- Main frame of a powered prosthetic shank. Datum: knee axis at mid-leg; x forward, y inboard, z up, in mm.
- Knee: 12 mm axle in flanged bushes of 14 outside, between thigh cheeks at y = ±25.1.
- Knee drive: nut block 25 wide plus two 1 mm flanges, pivoting on two pins, 8 mm in the frame and 6 mm in the block, at x = 46, z = -240; 1,450 N. As the knee bends, the drive's 39 mm housing swings back into the neck.
- Ankle drive: yoke 30 wide plus flanges, on an 8 mm pin at x = -40.5, z = -107; up to 2,700 N.
- Battery 27 × 54 × 194, fitted from inboard, needing 5 mm to swell across the leg.
- Lower link: flat joint at z = -314, two M6 at x = 8, y = ±18, and pins at y = ±8: a round one of 4 mm outboard, and a diamond pin of 3.5 mm inboard.
- Stops: 3° past straight, the thigh lands on the neck's front edge, at x = 22. On the way there it squeezes a rubber block, 22 × 12 × 10, on an inboard boss of the neck, with up to 85 N·m. At 120° it lands on a pad behind the neck.
- Outboard, M3 holes: two for the knee sensor's arm, two for a cable clamp and four for the electronics tray.
- 100 N·m of bending. Five a year.

Three pivots must stay parallel under load while a battery sits between them. One piece milled from 7075-T6 holds them all, with no joints to slip.

The lower part is a box round the battery, with walls of about 2 mm front and rear. The bay is 28.2 × 198.5 mm and opens inboard. It is 59.3 mm deep under the lid's seat, which leaves the pack its 5 mm.

At the top, two 7 mm fork walls carry the knee bushes. A channel 37 mm wide lets the back of the 39 mm drive housing swing in.

The nut block hangs between lugs 10.4 mm thick and 27.2 mm apart. Two ribs tie the lugs together, so they give alike, and both pin bores are reamed in one pass. The ears for the ankle drive are 7.9 mm thick. The M6 threads have 10 mm of metal under the bay. Their holes open into it, so the screws may go in 10 mm at most: one that is 5 mm too long could pierce the pack. Through the link's 10.5 mm, M6 × 20 goes in 9.5 mm.

The model, in build123d:

```python
"""Central body."""

import math
from collections import namedtuple
from build123d import *

LEAD_IN = 0.3
Hub = namedtuple("Hub", "x y r")  # a circle that an outline wraps round
Bore = namedtuple("Bore", "kind at way d depth blind edge", defaults=[False, LEAD_IN])  # kind: drill, ream, tap, sink, or mouth (the chamfer alone)
Slot = namedtuple("Slot", "top bottom width")  # its length is along z
X, Y, Z = (1, 0, 0), (0, 1, 0), (0, 0, 1)
BACK = (-1, 0, 0)
OUT = (0, -1, 0)
SIDES = (-1, 1)
PITCH = {2: 0.4, 2.5: 0.45, 3: 0.5, 4: 0.7, 5: 0.8, 6: 1, 8: 1.25, 10: 1.5}
CLEAR = {2: 2.2, 2.5: 2.9, 3: 3.4, 4: 4.5, 5: 5.5, 6: 6.6, 10: 10.5}
POINT = math.tan(math.radians(20))  # a 140 degree drill's cone, for each mm of radius
END_PLAY = 0.1
KNEE_HEIGHT = 566.3  # above the floor; it cancels out in CUSHION_SEAT
THIGH_LEAN = -3
SHANK_LEAN = 3
KNEE_NUT = (46, -240)  # on the shank, from the knee axis
ANKLE_PIVOT = (-40.5, -107)  # on the shank


def at(place, y=0):
    return place[0], y, place[1]


THIGH = Pos(0, 0, KNEE_HEIGHT) * Rot(0, THIGH_LEAN, 0)
SHANK = Pos(0, 0, KNEE_HEIGHT) * Rot(0, SHANK_LEAN, 0)


def point(frame, *xyz):
    return tuple((frame * Pos(*xyz)).position)


JOINT_BUSH_D = 14
JOINT_WALL = 7
PIN_D = 8
FLANGE_T = 1
SEAT_EDGE = 1
THRUST = FLANGE_T + END_PLAY  # between two links at a bush
DOWEL_D = 4
DIAMOND_D = 3.5
SLIP_DEPTH = 5.5
SLIP_HOLES = (DOWEL_D, DIAMOND_D)


def seat_mouth(where, way, d):
    return Bore("mouth", where, way, d, SEAT_EDGE, edge=SEAT_EDGE)


def bush_seats(place, half, d):
    """One bore across the leg for two bushes whose flanges lie outside."""
    return [Bore("ream", at(place, -half), Y, d, 2 * half, edge=SEAT_EDGE), seat_mouth(at(place, half), OUT, d)]


YOKE_HALF = 15
BLOCK_HALF = 12.5
TRUNNION_SHANK = 8
GROOVE_D = 6.4
GROOVE_Z = -4.8
BODY_HALF, BODY_INBOARD, BODY_REAR, BODY_FRONT, BODY_END = 24, 40.5, -9, 23, -314
BODY_STEP, BODY_LOWER_FRONT, SHOULDER_TOP, SHOULDER_R = -284, 22.5, -68, 9
BODY_TAPER, BODY_LOWER_REAR = -296, -6.5  # the ankle drive comes close here with the toe down
NECK_REAR, NECK_TOP, KNEE_HUB_R, LUG_R = -16, -26, 16, 9
NECK_FRONT, NECK_STEP = 22, -56  # this edge is the knee's stop
BODY_SIDE = [(BODY_REAR, BODY_END), (BODY_FRONT, BODY_END), (BODY_FRONT, -278, 8), Hub(*KNEE_NUT, LUG_R), (BODY_FRONT, -219, 6),
             (BODY_FRONT, SHOULDER_TOP), (NECK_FRONT, NECK_STEP, 20), (NECK_FRONT, NECK_TOP, 4), (11, -17, 6), Hub(0, 0, KNEE_HUB_R),
             (-11, -19, 6), (NECK_REAR, NECK_TOP), (NECK_REAR, -86, 22), (-49.5, -93, 7), (-49.5, -117, 8), (BODY_REAR, -128, 8)]
FORK_HALF, CHANNEL_HALF, CHANNEL_FLOOR, CHANNEL_END, CHANNEL_R = BODY_HALF - JOINT_WALL, 18.5, -12, -103.5, 6
FRONT_RELIEFS = [(0.5, 8, -135), (2.5, 12, -108)]  # (depth, half, end): for the knee drive's housing when straight, and the housing's lower end when bent
LUG_GAP, EAR_GAP = BLOCK_HALF + THRUST, YOKE_HALF + THRUST  # half of each
LUG_SCREWS_Y = [side * (BODY_HALF + GROOVE_Z) for side in SIDES]
RIB_FRONT, RIB_GAP = 31, (-260, -230)  # two ribs tie the inboard lug to the outboard one
BAY_REAR, BAY_FRONT, BAY_TOP, BAY_END, BAY_FLOOR, BAY_R = -7.2, 21, CHANNEL_END - 2, -304, -22.8, 7.5
LID_T, LID_TOP, LID_END, LID_SCREWS = 4, -80, -306, (-168, -280)
LID_SEAT = BODY_INBOARD - LID_T
BAY_X = (BAY_REAR + BAY_FRONT) / 2
LEAD_WAY_W, LEAD_WAY_FLOOR, LEAD_WAY_TOP = 15, 6, -86  # the battery leads' way from the bay into the neck
ARM_POSTS, CLAMP_SCREWS = [(-9.5, -37), (13.5, -37)], [(-12, -50.5), (14, -50.5)]
TRAY_SCREWS = [(-26, -104), (11, -96), (39, -231), (26, -262)]
LEADS_X, WIRE_SLOT = 2, Slot(-18, -37, 10)  # the battery's plug passes through it
JOINT_X, JOINT_SCREWS_Y, JOINT_DOWELS_Y = 8, 18, 8  # body to extension
JOINT_SCREWS = [(JOINT_X, side * JOINT_SCREWS_Y, BODY_END) for side in SIDES]
JOINT_DOWELS = [(JOINT_X, side * JOINT_DOWELS_Y, BODY_END) for side in SIDES]
BODY_BORES = [*bush_seats((0, 0), BODY_HALF, JOINT_BUSH_D),
              Bore("ream", at(KNEE_NUT, -BODY_HALF), Y, TRUNNION_SHANK, 2 * BODY_HALF),
              Bore("ream", at(ANKLE_PIVOT, -BODY_HALF), Y, PIN_D, 2 * BODY_HALF),
              *[Bore("mouth", at(p, BODY_HALF), OUT, d, LEAD_IN) for p, d in ((KNEE_NUT, TRUNNION_SHANK), (ANKLE_PIVOT, PIN_D))],
              *[Bore("tap", (KNEE_NUT[0] + LUG_R, y, KNEE_NUT[1]), BACK, 3, LUG_R - GROOVE_D / 2) for y in LUG_SCREWS_Y],
              *[Bore("tap", at(p, -BODY_HALF), Y, 3, 7 if p[0] > BODY_FRONT else 8, p[0] > BODY_FRONT or p[0] == CHANNEL_FLOOR) for p in [*ARM_POSTS, *CLAMP_SCREWS, *TRAY_SCREWS]],
              *[Bore("tap", p, Z, 6, 16) for p in JOINT_SCREWS],
              *[Bore("ream", p, Z, d, SLIP_DEPTH, True) for p, d in zip(JOINT_DOWELS, SLIP_HOLES)],
              *[Bore("drill", (x, LID_SEAT + LID_T / 2, z), way, CLEAR[2], 2.5) for x, way in ((BODY_FRONT, BACK), (BODY_REAR, X)) for z in LID_SCREWS]]
THIGH_HALF = 38
CHEEK_IN = BODY_HALF + THRUST
JAW_FACE = NECK_FRONT
CHEEK_EDGE = [(11, -16), (JAW_FACE, -40)]
CUSHION, CUSHION_GAP, CUSHION_BOSS = (22, 12, 10), 0.15, (26, 8)
EDGE_WAY, EDGE_MIDDLE = Vector(at(CHEEK_EDGE[1])) - Vector(at(CHEEK_EDGE[0])), sum(Vector(at(p, (CHEEK_IN + THIGH_HALF) / 2)) for p in CHEEK_EDGE) / 2
CUSHION_SEAT = SHANK.inverse() * THIGH * Location(Plane(EDGE_MIDDLE, x_dir=EDGE_WAY, z_dir=EDGE_WAY.cross(Vector(Y)))) * Pos(0, 0, -CUSHION[2] - CUSHION_GAP)  # on the shank
SINK_D = 11.4  # for ISO 10642 M5


def outline(nodes):
    """A flat face through corners (x, y), rounded corners (x, y, radius) and Hubs, counterclockwise."""
    count, lines, edges = len(nodes), [], []
    for a, b in zip(nodes, nodes[1:] + nodes[:1]):
        ra, rb = (n.r if isinstance(n, Hub) else 0 for n in (a, b))
        angle = math.atan2(b[1] - a[1], b[0] - a[0]) + math.asin((ra - rb) / math.dist(a[:2], b[:2]))
        right = Vector(math.sin(angle), -math.cos(angle))
        lines.append([Vector(*a[:2]) + right * ra, Vector(*b[:2]) + right * rb, Vector(math.cos(angle), math.sin(angle))])
    for k, node in enumerate(nodes):
        before, after = lines[k - 1], lines[k]
        if len(node) > 2 and node[2] and not isinstance(node, Hub):
            back = node[2] * math.tan(math.radians(before[2].get_angle(after[2])) / 2)
            before[1], after[0] = before[1] - before[2] * back, after[0] + after[2] * back
    for k in range(count):
        before, after = lines[k - 1], lines[k]
        if (after[0] - before[1]).length > 1e-6:
            edges.append(Edge.make_tangent_arc(before[1], before[2], after[0]))
        assert (after[1] - after[0]).dot(after[2]) > -1e-6, f"no room for the radius after {nodes[k]}"
        if (after[1] - after[0]).length > 1e-6:
            edges.append(Edge.make_line(after[0], after[1]))
    return Face(Wire(edges))


def oblong(x0, y0, x1, y1, r=0):
    x0, x1, y0, y1 = min(x0, x1), max(x0, x1), min(y0, y1), max(y0, y1)
    return [(x0, y0, r), (x1, y0, r), (x1, y1, r), (x0, y1, r)]


def as_face(shape):
    return outline(shape) if isinstance(shape, list) else shape


def along_x(shape, x0, x1, mode=Mode.ADD):
    """Extrudes a (y, z) outline."""
    extrude(Plane.YZ.offset(x0) * as_face(shape), abs(x1 - x0), dir=(math.copysign(1, x1 - x0), 0, 0), mode=mode)


def along_y(shape, y0, y1, mode=Mode.ADD):
    """Extrudes an (x, z) outline."""
    extrude(Plane.XZ.offset(-y0) * as_face(shape), abs(y1 - y0), dir=(0, math.copysign(1, y1 - y0), 0), mode=mode)


def drill_for(bore):
    """The diameter and depth that are drilled before a hole is tapped or reamed."""
    if bore.kind == "tap":
        return round(bore.d - PITCH[bore.d] + 0.04 * (bore.d > 3), 1 if bore.d > 3 else 2), bore.depth + 2 * PITCH[bore.d] * bore.blind
    return (round(bore.d - 0.2 - 0.3 * (bore.d > 13), 1), bore.depth + 0.6 * bore.blind) if bore.kind == "ream" else (bore.d, bore.depth)


def mouth_of(bore):
    """The diameter of the 90 degree lead-in or countersink."""
    return bore.d + 2 * bore.edge if bore.kind in ("ream", "mouth") else SINK_D if bore.kind == "sink" else bore.d


def holes(bores):
    """Cuts drilled, reamed, tapped and countersunk holes."""
    for bore in bores:
        core, deep = drill_for(bore)
        r, mouth = bore.d / 2, mouth_of(bore) / 2
        section = [(0, -0.5), (mouth, -0.5), (mouth, 0), (r, mouth - r), (r, bore.depth)]
        section += [(core / 2, bore.depth), (core / 2, deep), (0, deep + core / 2 * POINT)] if bore.blind else [(0, bore.depth)]
        plane = Plane(bore.at, z_dir=bore.way)
        revolve(plane * (Plane.XZ * outline([p for k, p in enumerate(section) if p != section[k - 1]])), Axis(bore.at, bore.way), mode=Mode.SUBTRACT)


with BuildPart() as body:
    along_y(BODY_SIDE, -BODY_HALF, BODY_HALF)
    along_x([(0, BODY_END), (BODY_HALF, BODY_END), (BODY_INBOARD, BODY_END, SHOULDER_R), (BODY_INBOARD, SHOULDER_TOP, SHOULDER_R), (0, SHOULDER_TOP)], BODY_REAR, BODY_FRONT)
    along_y(oblong(BODY_LOWER_FRONT, BODY_END, 30, BODY_STEP), -BODY_HALF, BODY_INBOARD, Mode.SUBTRACT)
    along_y([(BODY_REAR, BODY_TAPER), (BODY_REAR, BODY_END), (BODY_LOWER_REAR, BODY_END)], -BODY_HALF, BODY_INBOARD, Mode.SUBTRACT)
    length, thick = CUSHION_BOSS
    along_y([(*point(CUSHION_SEAT, x, 0, z)[::2], r) for x, z, r in oblong(-length / 2, -thick, length / 2, 0, 1.5)], BODY_HALF, THIGH_HALF)
    # from the front: the knee fork, the channel that the knee drive swings into, and the gap between the lugs
    along_x(oblong(-FORK_HALF, NECK_TOP, FORK_HALF, 30, CHANNEL_R), -30, 30, Mode.SUBTRACT)
    along_x(oblong(-CHANNEL_HALF, CHANNEL_END, CHANNEL_HALF, -12, CHANNEL_R), CHANNEL_FLOOR, 30, Mode.SUBTRACT)
    for depth, half, end in FRONT_RELIEFS:
        along_x(oblong(-half, end, half, SHOULDER_TOP, CHANNEL_R), BODY_FRONT - depth, 30, Mode.SUBTRACT)
    along_x(oblong(-LUG_GAP, BODY_STEP, LUG_GAP, -200), RIB_FRONT, 60, Mode.SUBTRACT)
    along_x(oblong(-LUG_GAP, RIB_GAP[0], LUG_GAP, RIB_GAP[1], CHANNEL_R), BODY_FRONT, 60, Mode.SUBTRACT)
    # from the rear: the gap between the ears
    along_x(oblong(-EAR_GAP, -150, EAR_GAP, -50), -60, NECK_REAR, Mode.SUBTRACT)
    along_x(oblong(-EAR_GAP, -150, EAR_GAP, BAY_TOP, CHANNEL_R), NECK_REAR, BODY_REAR, Mode.SUBTRACT)
    # from inboard: battery bay, lid recess and the way for the leads
    along_y(oblong(BAY_REAR, BAY_END, BAY_FRONT, BAY_TOP, BAY_R), BAY_FLOOR, BODY_INBOARD, Mode.SUBTRACT)
    along_y(oblong(BAY_REAR, LID_END, BAY_FRONT, LID_TOP, BAY_R), LID_SEAT, BODY_INBOARD, Mode.SUBTRACT)
    along_y(oblong(BAY_REAR, CHANNEL_END, BAY_FRONT, LID_TOP, BAY_R), BODY_HALF, BODY_INBOARD, Mode.SUBTRACT)
    along_y(oblong(BAY_X - LEAD_WAY_W / 2, BAY_TOP - 12, BAY_X + LEAD_WAY_W / 2, LEAD_WAY_TOP, 6), LEAD_WAY_FLOOR, BODY_INBOARD, Mode.SUBTRACT)
    # from outboard: the leads' way out
    along_y(oblong(LEADS_X - WIRE_SLOT.width / 2, WIRE_SLOT.bottom, LEADS_X + WIRE_SLOT.width / 2, WIRE_SLOT.top, 4.1), -BODY_HALF, 1 - FORK_HALF, Mode.SUBTRACT)
    holes(BODY_BORES)

result = body.part
```
